- Guides one edge of a sliding glass window; 4,000 a year.
- Datum: the mounting face, a line of M5 studs on it, and the glass's lower edge when shut.
- Studs at 92, 652 and 1212 mm up the line. Their nuts are 5 mm high, with an 11.8 mm flange.
- Glass: 6 mm thick, 700 mm high, travel 533 mm. Its edge runs 23 mm outboard of the stud line; its back face is 12 mm above the mounting face.
- The glass leans back 7° and presses on each track with about 8 N. Ropes carry its weight. Each pulls on a shoe over the glass's top edge, which stands out 3 mm behind and in front of the glass, from 18 mm inboard to 10 mm outboard of the studs.
- It needs some 2 mm of play in thickness and 1.5 mm at the edge. Position must be adjustable to the glass.
- On one of the two tracks, sensors 14 mm wide and 5.5 mm high are stuck on beneath the glass, 27 mm inboard of the studs. A magnet 2 mm thick on the back of the glass passes over them.
- Room: 31 mm outboard, 41 mm inboard, 23.5 mm high; lengthwise from -6 to 1314 mm.
- Ethanol wipes. No bare metal on the glass.

Glass that slides for years wants a smooth, soft guide of constant section, so the track is extruded in PVC, then sawn to 1312 mm and drilled. That length guides the full height of the glass at both ends of its travel.

Two ribs, 12 mm high, carry the back of the glass: one near its edge and one 38 mm inboard of the studs. A lip in front closes an 8 mm slot round the 6 mm glass and overlaps its edge by 9 mm. The side wall stands 1.5 mm off the edge.

Between the ribs the floor is low. Nuts on the studs stay under the glass there, 2 mm clear of its shoes, and a 25 mm flat takes the sensor. Walls are 2 to 3 mm, even enough to cool straight.

The stud holes are 8 mm for M5, so each track can shift 1.5 mm to suit the glass before its nuts are tightened. Their flanges still cover the holes then, by 0.4 mm at the narrowest.

The part in FreeCAD (millimetres):

```python
"""Track. The origin is on the mounting face at the middle stud, 652 mm above the shut glass's lower edge.
x runs outboard, y along the track, z towards the glass."""

import FreeCAD as App
import Part
from FreeCAD import Vector

GLASS_W = 12
TRACK_L = 1312
TRACK_STUDS = (-560, 0, 560)
TRACK_WEB, TRACK_HOLE = 2, 8  # the tracks are set to the glass, 1.5 clear on each side
TRACK_SECTION = [(-38, 0), (27.5, 0), (27.5, 23), (14, 23), (14, 20), (24.5, 20), (24.5, 3), (17, 3), (17, GLASS_W), (14, GLASS_W),
                 (14, TRACK_WEB), (-10, TRACK_WEB), (-10, 3), (-35, 3), (-35, GLASS_W), (-38, GLASS_W)]  # x from the stud line, height above the mounting face

points = [Vector(x, TRACK_L / 2, w) for x, w in TRACK_SECTION]
section = Part.Face(Part.makePolygon(points + points[:1]))
track = section.extrude(Vector(0, -TRACK_L, 0))
holes = [Part.makeCylinder(TRACK_HOLE / 2, TRACK_WEB + 2, Vector(0, v, -1)) for v in TRACK_STUDS]
track = track.cut(holes)

result = track
Part.show(result)
```
